Above the rover's rear deck, two 30 × 30 mm posts stand 270 mm left and right of the centreline. Each has an M8 thread in its top end. Something must join them and carry the roof equipment: a 0.26 kg lidar in the middle, two antennas on the right, and a rest for up to 2 kg of hand tools on the left.

All of these fasten with M6 screws, and the test crew moves them sideways between runs, so no position along the span is final. The equipment needs the top face free and level. The posts' screws must be reachable once the rail is on.

It stands in sun and dust. One per rover, three rovers a year.

Positions that change from test to test rule out a drilled bar. A 30 × 30 mm slotted profile in 6063-T6 takes M6 slot nuts anywhere along its length, and matches the posts. It is sawn to 570 mm, which brings its ends flush with the posts' outer faces, and then anodised dark.

The top slot must stay free for equipment, so the rail is held from its lower slot. M8 button screws stand in the posts' ends with their heads raised, and the rail slides over them from the side. The slot is 8.2 mm wide at its mouth and 16.4 inside, which suits a 14 mm head.

That hides the heads. A 6.6 mm hole goes straight down through the profile over each post, at 270 from the middle, and lets a 5 mm hexagon key reach them. These two holes are the only machining.

The part in CadQuery (millimetres):

```python
"""Roof rail. It lies along Z, from the middle of the span at z = 0, and its top face points to +Y."""

import math
import cadquery as cq

CLEAR = {3: 3.4, 4: 4.5, 5: 5.5, 6: 6.6, 8: 9, 10: 10.3}


def sin(angle):
    return math.sin(math.radians(angle))


def cos(angle):
    return math.cos(math.radians(angle))


POST_X = 270
PROFILE = 30
ROOF_HALF = 285
PROFILE_BORE = 6.8


def profile_corners():
    side = [(15, -13.5), (15, -4.1), (13, -4.1), (13, -8.2), (10, -8.2), (6, -4.2), (6, 4.2), (10, 8.2), (13, 8.2), (13, 4.1), (15, 4.1), (15, 13.5)]
    return [(round(x * cos(a) - y * sin(a), 2), round(x * sin(a) + y * cos(a), 2)) for a in range(0, 360, 90) for x, y in side]


start = -ROOF_HALF
end = ROOF_HALF

bar = (
    cq.Workplane("XY", origin=(0, 0, start))
    .circle(PROFILE_BORE / 2)
    .polyline(profile_corners())
    .close()
    .extrude(end - start)
)

# for the key: the screws' heads lie in the lower slot
holes = (
    cq.Workplane("XZ")
    .pushPoints([(0, -POST_X), (0, POST_X)])
    .circle(CLEAR[6] / 2)
    .extrude(PROFILE, both=True)
)

result = bar.cut(holes)
```
